We need 32 a year of a block that fixes a mast tube between two flat plates; a robot has 16.

Take the tube's axis and the middle between the plates as datum. The tube is 38.1 mm across, with 4.5 mm holes running front to rear at ±12.7 in height. The plates are 38.1 apart. Metal standoffs of 7 mm join them on one side of the tube, 17.8 out and 17.8 to front and rear. On the other side a roller block begins only 22.5 from the axis, 33 wide there and widening to 70 farther out. To front and rear, nothing may pass 37, screw ends included.

The worst load is 990 N along the tube, from the lift chain. On one of the topmost pair, a cheek plate is also screwed on from the standoff side, at ±12.7 in height. Indoor use.

Between tube and roller block there is only 3.4 mm, too little for a closed ring. I make a C instead. It closes round the standoff side and ends 7 mm past the tube's middle, so its mouth is 36 mm wide and the tube can't leave sideways.

At 32 a year it is printed in PETG, standing, with no supports. It fills the 38.1 mm between the plates. The standoffs pass through 7.2 mm holes, so the plates' screws clamp metal and not plastic. The bore is 38.4 mm with a 0.6 mm lead-in.

Two M4 screws cross block and tube. Flats 58 mm apart seat head and nut and keep the 65 mm screw's end at 36. Under 990 N the screws press on the plastic with about 6 MPa. Two 3.3 mm pilot holes in the closed side take tapping screws for the cheek plate.

The model, in OpenSCAD:

```openscad
// Tube clamp. A C round the tube, closed toward +x; its middle is the origin.

$fn = 192;

CLEAR_M4 = 4.5;
LEAD_IN = 0.6;
TUBE_HOLE = 38.4;
BLOCK_H = 38.1;
CLAMP_R = 31;
CLAMP_FLAT = 29;
CLAMP_BACK = 30;
CLAMP_WRAP = 7;
CLAMP_BOLT = 17.8;
CROSS_PITCH = 25.4;
CLAMP_PILOT = 3.3;
STANDOFF_HOLE = 7.2;
eps = 0.01;

module holes(spots, d) {
    for (spot = spots)
        translate(spot) circle(d = d);
}

module profile() {
    difference() {
        intersection() {
            union() {
                circle(CLAMP_R);
                translate([2, 0])
                    square([2 * CLAMP_WRAP + 4, 2 * CLAMP_FLAT], center = true);
            }
            translate([-CLAMP_WRAP, -CLAMP_FLAT])
                square([CLAMP_BACK + CLAMP_WRAP, 2 * CLAMP_FLAT]);
        }
        circle(d = TUBE_HOLE);
        holes([for (s = [-1, 1]) [CLAMP_BOLT, s * CLAMP_BOLT]], STANDOFF_HOLE);
    }
}

// The lead-in at the top rim of the tube hole.
module lead_in() {
    translate([0, 0, BLOCK_H / 2 - LEAD_IN])
        cylinder(h = LEAD_IN + eps, r1 = TUBE_HOLE / 2, r2 = TUBE_HOLE / 2 + LEAD_IN + eps);
}

difference() {
    linear_extrude(BLOCK_H, center = true) profile();

    lead_in();
    mirror([0, 0, 1]) lead_in();

    for (s = [-1, 1])
        translate([0, 0, s * CROSS_PITCH / 2]) {
            rotate([90, 0, 0])
                cylinder(h = 2 * CLAMP_R, d = CLEAR_M4, center = true);
            rotate([0, 90, 0])
                cylinder(h = CLAMP_R, d = CLAMP_PILOT);
        }
}
```
